The breakers and the service socket lie behind an opening in the rear of the robot's shell. I want a cover for it that a technician takes off with a hex key. There is one to a robot, so 200 a year.

The shell is a cylinder of 1.2 mm steel with an outer radius of 265 mm, and it runs from 91 to 238 mm above the floor. The opening spans 45 degrees and goes from 110 to 190 mm. M4 nuts are pressed into the shell, flush with its outside, 25 degrees to each side of the opening's middle, at heights 110 and 190.

It carries no load beyond hands and passing knocks. It gets wiped with disinfectant, and people push the robot here, so no edge may cut.

A cover that fits inside the opening would need a frame and an even gap. One that laps over the outside needs neither, so I take 1.2 mm steel and roll it to an inner radius of 265 mm, to lie flat on the shell.

It spans 55 degrees and is 100 mm tall. That laps the opening by 10 mm above and below and by 5 degrees, about 23 mm, at each end. The ends get more because the nuts lie there: each 4.5 mm screw hole sits midway between the opening's edge and the cover's end, and 10 mm from the long edge. The corners are rounded to 10 mm.

The blank with its holes is laser cut before rolling. All outer edges are broken by 0.3 mm for the hands, and white powder coat stands the wiping.

CAD program (FreeCAD, mm):

```python
"""Hatch. z = 0 is its lower edge, 100 mm above the floor; the z axis is the shell's, and the robot's rear is +y."""

from math import cos, radians, sin

import FreeCAD as App
import Part
from FreeCAD import Vector

BODY_R = 265
SKIN = 1.2  # rolled steel of shell and hatch
HATCH_ARC, HATCH_Z, HATCH_H, HATCH_CORNER = 55, 100, 100, 10  # service hatch
HATCH_LAP = 10
HATCH_SCREW_BEARING = 25
CLEAR = {3: 3.4, 4: 4.5, 5: 5.5, 6: 6.6, 8: 9, 10: 11}
SKIN_EDGE = 0.3


def polar(r, bearing, z=0):
    return Vector(r * sin(radians(bearing)), -r * cos(radians(bearing)), z)


def drilled(shape, places, d, depth):
    """Holes that reach depth to both sides of each place."""
    holes = [
        Part.makeCylinder(d / 2, 2 * depth, polar(BODY_R - depth, bearing, z), polar(1, bearing))
        for bearing, z in places
    ]
    return shape.cut(holes)


def band(r, t, z, height, arc=360, bearing=0):
    """A rolled band of outer radius r, centred on a bearing."""
    start = bearing - arc / 2
    corners = [
        polar(r - t, start, z),
        polar(r - t, start, z + height),
        polar(r, start, z + height),
        polar(r, start, z),
    ]
    section = Part.Face(Part.makePolygon(corners + corners[:1]))
    return section.revolve(Vector(0, 0, 0), Vector(0, 0, 1), arc)


def skin_edges(shape):
    """The cut edges of a rolled band, outside and inside."""
    skins = sorted(shape.Faces, key=lambda f: f.Area)[-2:]
    return [e for f in skins for e in f.Edges]


HATCH_HOLES = [(180 + a, z) for a in (-HATCH_SCREW_BEARING, HATCH_SCREW_BEARING) for z in (HATCH_Z + HATCH_LAP, HATCH_Z + HATCH_H - HATCH_LAP)]

hatch = band(BODY_R + SKIN, SKIN, 0, HATCH_H, HATCH_ARC, 180)
hatch = hatch.makeFillet(HATCH_CORNER, sorted(hatch.Edges, key=lambda e: e.Length)[:4])
hatch = hatch.makeChamfer(SKIN_EDGE, skin_edges(hatch))
hatch = drilled(hatch, [(a, z - HATCH_Z) for a, z in HATCH_HOLES], CLEAR[4], 2 * SKIN)

result = hatch
Part.show(result)
```
